- Carries the control antenna at the rear left corner of a quadcopter's top plate.
- Coordinates: frame centre, on the plate's upper face; x forward, y left, z up, in mm.
- One M3 screw with a 7 mm washer is available, at (−70.5, 13). The plate is 2 thick; its corner there ends at x = −74.5 and spans y = 8 to about 17.
- Antenna: a T-shaped dipole, 3.5 g. Its feed body is 8 × 7 × 19 long, with a 3.6 neck at each end. Two wire legs, 2.2 across, leave in line; the lower one is soft. A thin coaxial lead arrives from the front.
- The upper leg should stand within 35° of vertical, clear of a battery ahead of x = −65.
- Blade tips sweep at z = −1, within 89 of a vertical axis at (−93.5, 113.5). The lower leg must not stray into them. Two ties hold its end on another part's rail, which runs forward from x = −72 at y = 21, z = −18.
- Flown at 100 km/h, crashed often; 1,500 a year.

One screw can't stop a tall part from swivelling. The foot, 2.5 mm thick, therefore has a lip that reaches 1.8 mm down round the plate's corner.

TPU lets the mast fold in a crash, and moulding suits the volume and the snap features. From the foot rises a blade 10 mm wide, 3 mm thick and 43 mm long. It leans back 28°, away from the battery.

Two forks behind the blade hold the antenna's necks in 3.6 mm seats. Barbs narrow each mouth to 2.9 mm, so the antenna snaps in from behind. The forks are 19 mm apart, which traps the feed body between them. A 4.5 mm hole through the blade admits the coaxial lead.

Below the lower fork, a sheath with a 2.4 mm bore guides the soft lower leg down past the level of the blade tips. It is slit, so the leg presses in from behind. The sheath ends only 0.8 mm below the tips, so the rest of the leg must be tied to the rail before the propellers turn. The front face is ribbed.

The part in CadQuery (millimetres):

```python
"""Antenna mast. A ribbed blade on a foot, whose lip fits round the top plate's ear so that it cannot swivel; two forks behind it hold the control antenna, and a sheath its lower leg.
Here z = 0 lies 34.65 below the top plate's upper face."""

import math
import cadquery as cq

LOWER_T = 2.5
ARM_T = 6
TOP_T = 2
HEAD_H = 1.65  # ISO 7380 M3
BAY_H = 20
FRONT_Z = HEAD_H
ARM_Z = FRONT_Z + LOWER_T
MAIN_Z = ARM_Z + ARM_T
DECK_Z = MAIN_Z + LOWER_T
TOP_Z = DECK_Z + BAY_H
ROOF_Z = TOP_Z + TOP_T
M3_CLEAR = 3.2
REAR_POSTS = [(-31, 12), (-70.5, 13)]
TOP_EDGE = [(61, 0, 0), (61, 8.3, 8), (75.5, 8.3, 3), (75.5, 15.3, 3.5), (34, 15.3, 25), (19, 22.3, 6), (3, 17.3, 30), (-15, 23.3, 6), (-30, 15.3, 25),
            (-60, 15.3, 40), (-74.5, 17.3, 3.5), (-74.5, 8, 1.5), (-66, 5, 3), (-66, 0, 0)]
DRAFT = 1
COVER_SLOPE = math.tan(math.radians(DRAFT))
HOLDER_SLOPE = 1.5 * COVER_SLOPE  # on faces that lean
SHELF = 2
MAST_LEAN = 28
MAST = cq.Location((-78.5, REAR_POSTS[1][1], ROOF_Z), (0, 1, 0), -MAST_LEAN)  # z runs up the mast's front face
MAST_XY = cq.Plane(MAST)
MAST_XZ = cq.Plane(MAST * cq.Plane.named("XZ").location)
MAST_YZ = cq.Plane(MAST * cq.Plane.named("YZ").location)
MAST_W, MAST_T, MAST_H, MAST_DEPTH, MAST_SHELF_Z, MAST_R = 10, 3, 43, 12, 20, 1.8
FOOT_T = 2.5
FOOT_LIP = 1.8
WASHER_D = 7
RIBS, RIB_Z, RIB_PITCH, RIB_R, RIB_ARC, RIB_W, RIB_H = 9, 7.5, 2.4, 4, 70, 1.5, 0.6
FEED_Z, FEED_HOLE, BARB = 31, 4.5, 0.35
FEED = (MAST * cq.Location((-MAST_T / 2, 0, FEED_Z + 1))).toTuple()[0]
DIPOLE_X = -8.5
DIPOLE_D = 2.2
DIPOLE_NECK = 3.6
DIPOLE = cq.Plane(MAST * cq.Location((DIPOLE_X, 0, 0)))
SHEATH_W, SHEATH_BACK, SHEATH_BORE, SHEATH_SLIT = 6.4, -11, DIPOLE_D + 0.2, 1.4  # leads the soft lower leg down through the plane of the blades


def flipped(corners):
    return [(x, -y, r) for x, y, r in reversed(corners)]


def whole(half):
    """The outline of which the left half is given."""
    return [c for c in half if c[1] or c[2]] + flipped(half[1:-1])


def outline(corners, workplane):
    """A closed polyline through corners (x, y, radius)."""
    for i, (x, y, r) in enumerate(corners):
        corner = start = cq.Vector(x, y, 0)
        if r:
            back = (cq.Vector(*corners[i - 1][:2], 0) - corner).normalized()
            ahead = (cq.Vector(*corners[(i + 1) % len(corners)][:2], 0) - corner).normalized()
            angle = back.getAngle(ahead) / 2
            reach = r / math.tan(angle)
            start = corner + back * reach
            middle = corner + (back + ahead).normalized() * (r / math.sin(angle) - r)
            end = corner + ahead * reach
        workplane = workplane.lineTo(start.x, start.y) if i else workplane.moveTo(start.x, start.y)
        if r:
            workplane = workplane.threePointArc((middle.x, middle.y), (end.x, end.y))
    return workplane.close()


def keyhole(d, workplane, height):
    """A round seat, open to the back between two barbs with a lead-in of 20 degrees."""
    mouth = d / 2 - BARB
    half = [(0, mouth), (-d / 2, mouth), (-2 * d, mouth + 1.5 * d * math.tan(math.radians(20)))]
    opening = workplane.polyline(half + [(x, -y) for x, y in reversed(half)]).close().extrude(height)
    return workplane.circle(d / 2).extrude(height).union(opening)


def drafted_rib(front, back, width, flare):
    """Corners of a strip that widens (flare 1) or narrows (-1) to the back."""
    return whole([(front, 0, 0), (front, width / 2, 0), (back, width / 2 + flare * (front - back) * HOLDER_SLOPE, 0), (back, 0, 0)])


def grip_rib():
    """A curved rib with sloping sides and round ends, about the z axis."""
    foot_w = RIB_W / 2
    crest_w = foot_w - RIB_H * math.tan(math.radians(MAST_LEAN + 2 * DRAFT))

    def section(inner, outer):
        return (
            cq.Workplane("XZ")
            .polyline([(RIB_R + inner * foot_w, 0), (RIB_R + outer * foot_w, 0), (RIB_R + outer * crest_w, RIB_H), (RIB_R + inner * crest_w, RIB_H)])
            .close()
        )

    bow = section(-1, 1).revolve(RIB_ARC, (0, 0), (0, 1))
    first_end = section(-1, 0).revolve(180, (RIB_R, 0), (RIB_R, 1))
    last_end = section(0, 1).revolve(180, (RIB_R, 0), (RIB_R, 1)).rotate((0, 0, 0), (0, 0, 1), RIB_ARC)
    return bow.union(first_end).union(last_end).rotate((0, 0, 0), (0, 0, 1), 270 - RIB_ARC / 2)


x, y = REAR_POSTS[1]
heel, half = MAST.toTuple()[0][0] - 1, MAST_W / 2
forks = [corner for top in (MAST_H, MAST_SHELF_Z + SHELF) for corner in ((-MAST_T, top, 0.4), (-MAST_DEPTH, top, 0.8), (-MAST_DEPTH, top - SHELF, 0.8), (-MAST_T, top - SHELF, 0.4))]
knee = (MAST * cq.Location((-1, 0, RIB_Z - 1.5))).toTuple()[0]
sides = [(u - MAST_R, side * (half - abs(u) * HOLDER_SLOPE), 0) for side in (1, -1) for u in (side * MAST_H, 0, -side * MAST_H)]

blade = outline([(0, -MAST_T, 0), (0, MAST_H, MAST_R), *forks[1:], (-MAST_T, -MAST_T, 0)], cq.Workplane(MAST_XZ)).extrude(MAST_W, both=True)
foot = outline(
    [(heel, y - half, 0), (x + half, y - half, 4), (x + half, y + half, 1), (heel, y + half, 0)],
    cq.Workplane("XY", origin=(0, 0, ROOF_Z)),
).extrude(FOOT_T, both=True)
gusset = outline(
    [(knee[0], knee[2], 0), (heel, ROOF_Z + 1, 0), (x - WASHER_D / 2, ROOF_Z + FOOT_T - 0.5, 0)],
    cq.Workplane("XZ", origin=(0, y, 0)),
).extrude(MAST_W, both=True)
draft = outline(sides, cq.Workplane(MAST_XY)).extrude(2 * MAST_H, both=True)
sheath = outline(drafted_rib(-MAST_R, SHEATH_BACK, SHEATH_W, -1), cq.Workplane(MAST_XY)).extrude(MAST_SHELF_Z + SHELF / 2)
below = cq.Workplane("XY", origin=(x, y, ROOF_Z - FOOT_LIP)).rect(100, 100).extrude(-20)
top_plate = outline(whole(TOP_EDGE), cq.Workplane("XY", origin=(0, 0, ROOF_Z))).extrude(-TOP_T)
mast = blade.union(foot).union(gusset).intersect(draft).union(sheath).cut(below).cut(top_plate)

rib = grip_rib().val()
for k in range(RIBS):
    place = MAST_YZ.location * cq.Location((0, RIB_Z + RIB_R + k * RIB_PITCH, 0))
    mast = mast.union(cq.Workplane(obj=rib.moved(place)))

slit = outline(drafted_rib(-MAST_T, DIPOLE_X, SHEATH_SLIT, 1), cq.Workplane(MAST_XY)).extrude(MAST_SHELF_Z)
mast = (
    mast.cut(keyhole(DIPOLE_NECK, cq.Workplane(DIPOLE).workplane(offset=MAST_SHELF_Z), MAST_H))
    .cut(keyhole(SHEATH_BORE, cq.Workplane(DIPOLE), MAST_SHELF_Z))
    .cut(slit)  # cores the sheath out to two cheeks
    .cut(cq.Workplane("YZ", origin=FEED).circle(FEED_HOLE / 2).extrude(1.5 * MAST_T, both=True))
    .cut(cq.Workplane("XY", origin=(x, y, ROOF_Z)).circle(M3_CLEAR / 2).extrude(FOOT_T))
)

result = mast
```
